Two speeds of a drill come from one double gear that slides 13 mm along the spindle, moved by hand at standstill. The spindle is 12 mm thick with two flats 9 mm apart; on a parallel shaft 24.5 mm away sit module 1 spur pinions with 25° flanks, one of 17 teeth from 0 to 5.8 mm and one of 9 teeth from 20 to 28 mm, and the forward position must give the 4.44:1 reduction, the rear one 1.88:1, never both. A fork with a 14.7 mm gap, centred at 20.75 mm in the forward position, straddles the gear and may not touch its teeth. Peaks reach 6 N m at the slow speed, in grease, and the yearly number is 100,000.

The ratios and the centre distance give wheels of 40 and 32 teeth. Spur teeth, two levels and a flatted hole are what a powder press makes in one stroke, so the gear is sintered steel, hardened.

The low wheel is 8 mm wide and the high wheel 5.5 mm. Moving back, the first leaves its pinion after 7.5 mm and the second enters after 8.2 mm, which leaves a short neutral.

Flat tooth ends would often meet face to face. The entering ends are therefore pointed, with 30° flanks on a sloping ridge, and the punches form them. A hub stands out 0.4 mm on each side and lies inside the tooth roots, so the fork rubs there; over the hubs the gear measures 14.3 mm.

At 6 N m the low teeth carry 300 N. Flank pressure is then an estimated 1,000 MPa, near the limit for sintered steel, and needs an endurance test.

The part in CadQuery (millimetres):

```python
"""Sliding gear. z runs forward from the rear end of the high wheel's teeth, which in the forward position lies 14 mm ahead of the 17-tooth pinion's rear end."""

import math
import cadquery as cq

# module, teeth, profile shift, pressure angle, backlash
LOW_WHEEL = (1, 40, -0.2, 25, 0.1)
HIGH_WHEEL = (1, 32, -0.2, 25, 0.1)


def pitch_d(gear):
    return gear[0] * gear[1]


HIGH_W = 5.5
LOW_W = 8
HUB_D = 27
HUB_H = 0.4
POINT_FLANK, POINT_RIDGE = 30, 25  # the slopes of the tooth ends that slide into mesh
SPINDLE_FLATS = 9


def tip_d(gear):
    return pitch_d(gear) + 2 * gear[0] * (1 + gear[2])


def root_d(gear):
    return tip_d(gear) - 4.5 * gear[0]


def toothed(gear):
    """The section of an involute gear with a gap on +x."""
    module, teeth, shift, pressure_angle, backlash = gear
    angle = math.radians(pressure_angle)
    slope = math.tan(angle)
    base, root, tip = pitch_d(gear) / 2 * math.cos(angle), root_d(gear) / 2, tip_d(gear) / 2
    middle = 0.6 * root + 0.4 * tip
    half = (math.pi / 2 + 2 * shift * slope - backlash / module) / teeth + slope - angle

    def flank(r, tooth, way):
        roll = math.acos(base / r)
        at = 2 * math.pi * (tooth + 0.5) / teeth + way * (half - math.tan(roll) + roll)
        return r * math.cos(at), r * math.sin(at)

    section = cq.Workplane("XY").moveTo(*flank(root, 0, -1))
    for k in range(teeth):
        section = (
            section.threePointArc(flank(middle, k, -1), flank(tip, k, -1))
            .threePointArc(flank(tip, k, 0), flank(tip, k, 1))
            .threePointArc(flank(middle, k, 1), flank(root, k, 1))
            .threePointArc(flank(root, k + 0.5, 0), flank(root, k + 1, -1))
        )
    return section.close()


def drive_hole(length):
    flats = cq.Workplane("XY").box(14, SPINDLE_FLATS + 0.15, 2 * length)
    return cq.Workplane("XY").circle(6.06).extrude(length, both=True).intersect(flats)


def sliding_wheel(gear, width):
    """One wheel of the sliding gear, from z = 0 down; on top are its hub and the pointed ends of its teeth."""
    root = root_d(gear) / 2
    half = math.pi * root / gear[1]
    flank, ridge = math.radians(POINT_FLANK), math.radians(POINT_RIDGE)

    # a V groove that falls outward along each gap
    reach = 2.3 * half
    rise = reach * math.tan(flank)
    along_ridge = cq.Plane(
        origin=(0, 0, -half * math.tan(flank) / math.cos(ridge)),
        xDir=(0, 1, 0),
        normal=(math.cos(ridge), 0, -math.sin(ridge)),
    )
    bevel = (
        cq.Workplane(along_ridge)
        .polyline([(0, 0), (reach, rise), (-reach, rise)])
        .close()
        .extrude(3.4, both=True)
        .val()
    )
    bevels = (
        cq.Workplane("XY")
        .polarArray(root, 0, 360, gear[1])
        .eachpoint(lambda loc: bevel.moved(loc))
        .vals()
    )

    hub_h = HUB_H + 1
    hub = cq.Solid.makeCone(
        HUB_D / 2, HUB_D / 2 - hub_h * math.tan(math.radians(30)), hub_h, cq.Vector(0, 0, -1)
    )
    wheel = toothed(gear).extrude(-width).val().cut(*bevels)
    return cq.Workplane(obj=wheel).union(cq.Workplane(obj=hub))


gear = (
    sliding_wheel(HIGH_WHEEL, HIGH_W)
    .rotate((0, 0, 0), (1, 0, 0), 180)
    .union(sliding_wheel(LOW_WHEEL, LOW_W).translate((0, 0, HIGH_W + LOW_W)))
    .cut(drive_hole(HIGH_W + LOW_W + 1))
)

result = gear
```
